Design one of the two mirrored side plates that carry the linkage of a pneumatic toggle clamp, 6,000 a year of this hand. Positions are back from the base's front edge and up from the fixture. The plate's inner face stands 3.2 mm from the middle, beside a 6.08 mm thick arm whose underside is 34.8 mm up when shut. A pressed bush with a 10.54 mm tenon at (13.6, 19.8) pulls up with 2.32 kN; a 5.5 mm rivet at (39.1, 44.6) pushes down with 1.71 kN. A link moves in the plate's own layer, and its 6.15 mm radius end is at (14.4, 42.75) when shut. A 14.3 mm wide lever turns about the bush's centre, its inner face 6.4 mm from the middle; it leans back to 34° above level when open, and must be caught just below that if the cylinder is removed. The plate stands on a 3.04 mm floor, held by M6 bolts at 15.85 and 34.95 mm back, 15.9 mm out, with a flush 5 mm rivet midway between them.

Both pivots and the bolts can be served by one folded piece: an upright wall with a foot turned outward under the bolt heads. I stamp it from 3.04 mm S355 strip with a 2.5 mm bend. The rivet at the arm's pivot bears at 1,710 / (5.5 × 3.04) = 102 MPa, well inside that steel's yield, so no hardening is needed. The pivot holes are sized in a jig after folding.

The top edge dips to 35.5 mm, which leaves 1.1 mm under the link's end. In front of the dip, a finger rises to 40.3 mm and steadies the shut arm sideways. Behind it, a 9.5 mm radius crown keeps 3.9 mm of metal round the arm's rivet hole.

A pad embossed 1.8 mm proud catches the loose lever and costs only a die station. The foot's rivet hole is countersunk from above, so washers lie flat. A 4.6 mm hole sits below the crown.

The part in build123d (millimetres):

```python
"""Near base plate."""

from math import acos, atan2, cos, dist, sin
from build123d import *

SHEET = 3.04  # 11 gauge; every pivot keeps end play with strip 0.15 over
FOLD_R = 2.5  # the least bend radius of the base plates' strip
GAP = 6.4  # between the base plates, and inside the link
PLATE_OUT = GAP / 2 + SHEET
LEVER_PIVOT = (13.6, 19.8)
BAR_PIVOT = (39.1, 44.6)
BRACKET_L, BRACKET_W = 50.8, 50.8
FLOOR = SHEET
MOUNT_HOLE, MOUNT_ALONG, MOUNT_ACROSS = 7.1, 19.1, 31.8  # for M6 or 1/4 inch bolts, the front pair driven with the clamp open
FOOT_L, FOOT_OUT, FOOT_R = 35.0, 21.0, 5.5
PLATE_L, WAIST_Z, HIP_Z = 43.6, 8.8, 19.5
GUIDE_Z, GUIDE_W, GUIDE_R = 40.3, 3.2, 1.6  # the finger that steadies the shut bar
DIP_FROM, DIP_TO, DIP_Z, DIP_R = 9.5, 20.0, 35.5, 3.0  # room for the link
CROWN_R, CROWN_Z = 9.5, 42.2
PILOT_HOLE, PILOT_Z = 4.6, 32.9
PAD_AT, PAD_ANGLE = (32.1, 17.9), 31.0  # embossed pad: stops the lever when the cylinder is taken off
PAD_L, PAD_W, PAD_R, PAD_H = 12.5, 4.2, 1.8, 1.8
PIN_HOLE = 5.6
FOOT_RIVET_D = 5.0
FOOT_RIVET_HEAD = 7.6
TENON_D = 10.5
MOUNT_HOLES = [(BRACKET_L / 2 + i * MOUNT_ALONG / 2, k * MOUNT_ACROSS / 2) for k in (-1, 1) for i in (-1, 1)]
FOOT_RIVETS = [(BRACKET_L / 2, k * MOUNT_ACROSS / 2, 0) for k in (-1, 1)]
CROWN = ((BRACKET_L + PLATE_L) / 2 - CROWN_R, CROWN_Z)
PILOT_AT = (CROWN[0], PILOT_Z)
FOLD_OUT = FOLD_R + SHEET
PLATE_RUN = [CROWN_Z + CROWN_R - FLOOR - FOLD_OUT, -90, FOOT_OUT - GAP / 2 - FOLD_OUT]


def bent(plane, start, heading, run, t, r):
    """The section of a bent strip whose middle line leaves start along heading."""
    with BuildSketch(plane) as section:
        with BuildLine():
            ends = []
            for side in (1, -1):
                way = Vector(1, 0).rotate(Axis.Z, heading)
                first = Vector(start) + way.rotate(Axis.Z, 90) * side * t / 2
                edge = Line(first, first + way * run[0])
                for angle, flat in zip(run[1::2], run[2::2]):
                    arc = JernArc(edge @ 1, edge % 1, r if angle * side > 0 else r + t, angle)
                    edge = Line(arc @ 1, arc @ 1 + (arc % 1) * flat)
                ends.append((first, edge @ 1))
            for pair in zip(*ends):
                Line(*pair)
        make_face()
    return section.sketch


def outline(corners, plane=Plane.XY):
    """A face through corners (u, v) or (u, v, radius)."""
    points = [c[:2] for c in corners]
    if sum(a[0] * b[1] - a[1] * b[0] for a, b in zip(points, points[1:] + points[:1])) < 0:
        points.reverse()
    with BuildSketch(plane) as face:
        Polygon(*points, align=None)
        for u, v, r in (c for c in corners if len(c) == 3):
            fillet(face.vertices().sort_by_distance((u, v, 0))[0], r)
    return face.sketch


def tangent(point, centre, r, side):
    """Where a line from point touches a circle."""
    a = atan2(point[1] - centre[1], point[0] - centre[0]) + side * acos(r / dist(point, centre))
    return centre[0] + r * cos(a), centre[1] + r * sin(a)


def plate_outline():
    toe, heel = (BRACKET_L - FOOT_L) / 2, (BRACKET_L + FOOT_L) / 2
    front, back = (BRACKET_L - PLATE_L) / 2, (BRACKET_L + PLATE_L) / 2
    with BuildSketch(Plane.XZ) as side:
        add(outline([(toe, FLOOR), (heel, FLOOR), (heel, WAIST_Z, DIP_R), (back, HIP_Z, DIP_R), (back, CROWN_Z),
                     tangent((DIP_TO, DIP_Z), CROWN, CROWN_R, -1), (DIP_TO, DIP_Z, DIP_R), (DIP_FROM, DIP_Z, DIP_R),
                     (front + GUIDE_W, GUIDE_Z, GUIDE_R), (front, GUIDE_Z, GUIDE_R), (front, HIP_Z, DIP_R), (toe, WAIST_Z, DIP_R)]))
        with Locations(CROWN):
            Circle(CROWN_R)
    return side.sketch


with BuildPart() as plate:
    extrude(bent(Plane.YZ, (-(GAP + SHEET) / 2, CROWN_Z + CROWN_R), -90, PLATE_RUN, SHEET, FOLD_R), BRACKET_L, dir=(1, 0, 0))
    extrude(plate_outline(), BRACKET_W, both=True, mode=Mode.INTERSECT)
    fillet(plate.edges().filter_by(Axis.Z).group_by(Axis.Y)[0], FOOT_R)
    for size, at in ((TENON_D, LEVER_PIVOT), (PIN_HOLE, BAR_PIVOT), (PILOT_HOLE, PILOT_AT)):
        with Locations(Plane.XZ * Pos(at)):
            Hole(size / 2)
    with Locations(*MOUNT_HOLES[:2]):
        Hole(MOUNT_HOLE / 2)
    with Locations(Pos(FOOT_RIVETS[0]) * Pos(Z=FLOOR + SHEET)):
        CounterSinkHole(FOOT_RIVET_D / 2, FOOT_RIVET_HEAD / 2, counter_sink_angle=90)
    for face, mode in ((PLATE_OUT, Mode.ADD), (GAP / 2, Mode.SUBTRACT)):
        with BuildSketch(Plane.XZ.offset(face)):
            with Locations(PAD_AT):
                RectangleRounded(PAD_L + 2 * PAD_H, PAD_W + 2 * PAD_H, PAD_R + PAD_H, rotation=PAD_ANGLE)
        extrude(amount=PAD_H, taper=45, mode=mode)

result = plate.part
```
